A scrubber's squeegee must stand at the right tilt on the floor, and a technician sets that tilt once. This bracket joins the squeegee's roll pivot to the arm that tows it. The datum is the pivot's lengthwise axis, at the front face of the squeegee's holder.

- The arm is a channel, 110 mm wide outside, that ends 18 mm ahead of the datum. Each side has M6 threads at axis height, 30 and 74 mm ahead.
- The bracket carries the pivot's boss, 34 mm in diameter and 28 mm long, which ends about 2 mm ahead of the datum.
- Two M6 screws, 38 mm either side of the axis, limit the roll. Their heads point to the rear.
- Tilt: at least 3° up and down.
- Load: 600 N lengthwise where the squeegee touches the floor, 43 mm below the axis.
- Wet; 1,000 a year.

To turn about the arm's rear screws, the bracket has to sit astride the arm, so it is a U bent from 5 mm S235. The two screws 30 mm ahead pass round holes and act as the hinge. Those 44 mm further forward pass upright slots with 2.5 mm of travel each way, which gives 3.3°.

The U is 111 mm wide inside. The 0.5 mm a side takes the powder coat and the scatter of the bends, and the screws draw it shut.

The boss is welded into a 34.3 mm hole in the web, and the stop screws have threads in the web itself. Beside the boss, half of the 600 N acts on a lever of about 41 mm: 12.3 N m in a section of 46 × 5 mm, or 64 MPa. As the load acts 43 mm lower, each half of the web is also twisted by 12.9 N m, which adds 36 MPa of shear; S235 holds both. The piece is tumbled, because hands reach it when the tilt is set, and powder coated after welding.

The part in build123d (millimetres):

```python
"""Pitch bracket. It is clamped astride the swing arm, and carries the boss of the roll pivot.

The brief's datum lies at (0, 310, 43) here; y points to the rear and z up."""

from math import cos, radians, sin
from build123d import *

SIDES = (-1, 1)
BEHIND = (0, 1, 0)
CLEAR = {3: 3.4, 4: 4.5, 5: 5.5, 6: 6.6, 8: 9}
STEEL = 5
ARM_X = 55
BOSS_D = 34
ROLL_Y = 310
ROLL_Z = 43
ROLL_GAP = 2
ROLL_STOPS = [(s * 38, 0) for s in SIDES]
PITCH_Y, PITCH_PLAY, PITCH_H = (280, 236), 2.5, 46  # pivot screws and clamp screws: their slots set the blades' pitch by 3 degrees each way
PITCH_GAP = 0.5  # each side of the arm, for the powder coat and the scatter of the bends; the screws draw it shut
PITCH_X = ARM_X + PITCH_GAP + STEEL


def frame(origin, z=(0, 0, 1), x=None):
    """A plane from its origin and normal; its x runs along the product's x where it can."""
    return Plane(origin=origin, z_dir=z, x_dir=x or ((0, 1, 0) if abs(Vector(z).normalized().X) > 0.5 else (1, 0, 0)))


def level(z, xy=(0, 0), turn=0):
    return frame((*xy, z), x=(cos(radians(turn)), sin(radians(turn)), 0))


def outline(corners, plane=Plane.XY):
    """The sketch of an outline of corners (u, v) or (u, v, radius)."""
    with BuildSketch(plane) as sketch:
        with BuildLine():
            Polyline(*[c[:2] for c in corners], close=True)
        make_face()
        for c in corners:
            if len(c) > 2 and c[2]:
                fillet(sketch.vertices().sort_by_distance((c[0], c[1], 0))[0], c[2])
    return sketch.sketch


def pad(w, h, r, xy=(0, 0), plane=Plane.XY):
    """The sketch of a rectangle with round corners."""
    with BuildSketch(plane) as sketch:
        with Locations(xy):
            RectangleRounded(w, h, r) if 2 * r < min(w, h) else SlotOverall(max(w, h), min(w, h), rotation=90 * (h > w))
    return sketch.sketch


def discs(d, points=((0, 0),), plane=Plane.XY):
    with BuildSketch(plane) as sketch:
        with Locations(*points):
            Circle(d / 2)
    return sketch.sketch


def folded(path, t, plane):
    """The section of a bent sheet: the metal lies left of the path, and the inner radius is 1.25 t."""
    points = [Vector(p) for p in path]
    ways = [(b - a).normalized() for a, b in zip(points, points[1:])]
    near, far = [], []
    for p, a, b in zip(points, ways[:1] + ways, ways + ways[-1:]):
        q, turn = p + Vector(-a.Y - b.Y, a.X + b.X) * t / (1 + a.dot(b)), a.cross(b).Z
        near.append((p.X, p.Y, (abs(turn) > 0.01) * t * (1.25 + (turn > 0))))
        far.append((q.X, q.Y, (abs(turn) > 0.01) * t * (1.25 + (turn < 0))))
    return outline(near + far[::-1], plane)


def holes(d, points=((0, 0),), plane=Plane.XY, deep=10.0, above=1.0):
    """Holes that go into a plane."""
    extrude(discs(d, points, plane.offset(above)), deep + above, dir=-plane.z_dir, mode=Mode.SUBTRACT)


def slab(w, h, r, z0, z1, xy=(0, 0), plane=Plane.XY, mode=Mode.ADD):
    extrude(pad(w, h, r, xy, plane.offset(z0)), z1 - z0, dir=plane.z_dir, mode=mode)


ROLL_AT = frame((0, ROLL_Y, ROLL_Z), BEHIND)

half, y0, y1 = PITCH_X, PITCH_Y[1] - 13, ROLL_Y - ROLL_GAP
flank, web = Plane.YZ.offset(half), ROLL_AT.offset(-ROLL_GAP)
with BuildPart() as bracket:
    extrude(folded([(half, y0), (half, y1), (-half, y1), (-half, y0)], STEEL, level(ROLL_Z)), PITCH_H / 2, both=True)
    fillet(bracket.edges().filter_by(Axis.X).group_by(Axis.Y)[0], 10)
    holes(BOSS_D + 0.3, plane=web)
    holes(6, ROLL_STOPS, web)
    holes(CLEAR[6], [(PITCH_Y[0], ROLL_Z)], flank, 2 * half)
    slab(CLEAR[6], CLEAR[6] + 2 * PITCH_PLAY, CLEAR[6], -2 * half, 0, (PITCH_Y[1], ROLL_Z), flank, Mode.SUBTRACT)

result = bracket.part
```
